- Closes the electronics box at the rear of a robot's base, and carries the circuit board inside it.
- Datum: middle of the box's opening, on its sealing face.
- Opening 300 x 70, in a face 350 wide, of which the cover has 340 x 110. Six M6 threads, 12 deep, at x = 0 and ±160, y = ±45.
- On the same face, right under those 110 and with no gap, begins the connector plate, 3 thick.
- A rubber gasket lies between, 0.8 thick when squeezed.
- Board: 270 x 60 x 1.6, with six holes for M3 at x = 0 and ±130, y = ±25. Its parts and plugs face into the box, which is 42 deep.
- Fine milling dust, 5 to 40 °C, and knocks from feet and pallets.
- Quantity: 1,200 a year.

Since the cover sits at foot height, it should take a kick without denting onto the board. I make it a sand casting in A356, 24 high with a 5 mm floor. A pressed steel lid would need welded studs for the board; here the bosses are cast on.

The hollow is 300 x 70, like the opening, which leaves a 20 mm rim all round for gasket and screws. Six bosses 6 high hold the board clear of the floor. Their M3 holes are drilled 8.25 deep into 11 of metal, so they do not break through and let dust in.

The M6 heads sink into counterbores 7 deep. The outside has 1.5° of draft and the core 2°. Only the rim is faced, and the holes are drilled and tapped. The edges stay as cast: at ±0.8 on 110 the lower one may stand 0.4 proud, and as drawn it has no gap to the connector plate. The play of the screws in their holes gives only 0.3, so such a cover fouls the plate. The outline must shrink to 340 x 108, with the hollow and all holes where they are: of the gap of 1 the casting then takes 0.4 at most, and the rim is still 19 wide along the long sides.

The part in CadQuery (millimetres):

```python
"""Board cover. Z = 0 is its rim, which the gasket holds 0.8 off the box's sealing face; Z points away from the box."""

from math import atan, degrees
import cadquery as cq

PITCH = {3: 0.5, 4: 0.7, 5: 0.8, 6: 1, 8: 1.25, 10: 1.5, 12: 1.75, 16: 2, 20: 2.5}
CLEAR = {3: 3.4, 4: 4.5, 5: 5.5, 6: 6.6, 8: 9, 10: 11, 12: 13.5, 16: 17.5}
TAP_DRILL = {3: 2.5, 4: 3.3, 5: 4.2, 6: 5, 8: 6.8, 10: 8.5, 12: 10.2, 16: 14, 20: 17.5}

BOX_HALF = 170
BOX_TOP = 292
BOX_SPLIT = 182
BOX_RIM = 20


def oblong(x, y, r):
    return cq.Sketch().rect(x, y).vertices().fillet(r)


BOARD_HOLES = [(x, y) for x in (-130, 0, 130) for y in (-25, 25)]
LID_HIGH, LID_WALL, LID_BOSS = 24, 5, 6
LID = (BOX_HALF, (BOX_TOP - BOX_SPLIT) / 2)
LID_EDGE = oblong(2 * LID[0], 2 * LID[1], 4)
LID_SCREWS = [(x, y) for x in (10 - LID[0], 0, LID[0] - 10) for y in (10 - LID[1], LID[1] - 10)]

lid_top = cq.Workplane("XY", origin=(0, 0, LID_HIGH))
board_face = cq.Workplane("XY", origin=(0, 0, LID_HIGH - LID_WALL - LID_BOSS))

body = cq.Workplane("XY").placeSketch(LID_EDGE).extrude(LID_HIGH, taper=1.5)

bosses = (
    cq.Workplane("XY", origin=(0, 0, LID_HIGH - LID_WALL - LID_BOSS))
    .pushPoints(BOARD_HOLES)
    .circle(4)
    .extrude(LID_BOSS, taper=-degrees(atan(0.1)))
)
room = (
    cq.Workplane("XY")
    .placeSketch(oblong(2 * (LID[0] - BOX_RIM), 2 * (LID[1] - BOX_RIM), 8))
    .extrude(LID_HIGH - LID_WALL, taper=2)
    .cut(bosses)
)

cover = (
    body.cut(room)
    # screws
    .copyWorkplane(lid_top)
    .pushPoints(LID_SCREWS)
    .cboreHole(CLEAR[6], 11, 7)
    # board: tapped holes, with a short run-out behind the thread
    .copyWorkplane(board_face)
    .pushPoints(BOARD_HOLES)
    .circle(3 / 2)
    .cutBlind(7)
    .copyWorkplane(board_face)
    .pushPoints(BOARD_HOLES)
    .circle(TAP_DRILL[3] / 2)
    .cutBlind(7 + 2.5 * PITCH[3])
)

result = cover
```
